A valve's cable plug must keep out dust and water jets (IP65) where the cable enters. This part closes the gap between cable and plug when the fitter tightens the gland nut. One size has to serve round cables of 6 to 8 mm.

Measure from the shoulder at the bottom of the plug's neck, outward along the cable.

- The neck is 14.3 mm in diameter at the shoulder and widens by 0.5° per side. A 9 mm cable hole passes through the shoulder.
- The neck's M16 x 1.5 internal thread begins about 1.6 mm from the shoulder, so only that much wall is plain.
- A flat steel washer, 14 mm outside with a 9 mm hole, presses from the outer side. With the nut fully home, the washer's face stands at 5.0 mm.

Air reaches 40 °C, the plug warms itself, and mineral oil may splash it. Quantity: 40,000 a year.

One soft ring, squeezed endwise, can seal the whole cable range, because rubber keeps its volume and bulges inward. Mineral oil may reach it, so I use NBR, compression moulded. A plain ring can go in either way round.

The outside is 14.3 mm, which fills the seat and still passes the neck's thread. The bore is 7 mm, midway in the range. An 8 mm cable stretches it by 8 / 7, or 14%; a 6 mm cable starts with 0.5 mm of gap all round.

The length is 6.5 mm, so the nut can squeeze the ring by 1.5 mm before it is home. Closing on a 6 mm cable in a plain seat takes about 0.5 mm of that: 6.5 × (14.3² - 7²) / (14.3² - 6²) = 6.0 mm.

The rest is needed for pressure and for rubber that flows into the thread grooves. With so little plain wall, much of the outer seal depends on the end face against the shoulder. IP65 has to be tested, first with a 6 mm cable.

The model, in build123d:

```python
"""Grommet."""

from build123d import *

GROMMET_D = 14.3
GROMMET_L = 6.5
GROMMET_BORE = 7
UP = (Align.CENTER, Align.CENTER, Align.MIN)
CUT = Mode.SUBTRACT


def rod(d, z0, z1, mode=Mode.ADD):
    """A round step about z, at the current locations."""
    with Locations((0, 0, z0)):
        Cylinder(d / 2, z1 - z0, align=UP, mode=mode)


outside = GROMMET_D
inside = GROMMET_BORE
length = GROMMET_L

with BuildPart() as sleeve:
    rod(outside, 0, length)
    rod(inside, 0, length, CUT)

result = sleeve.part
```
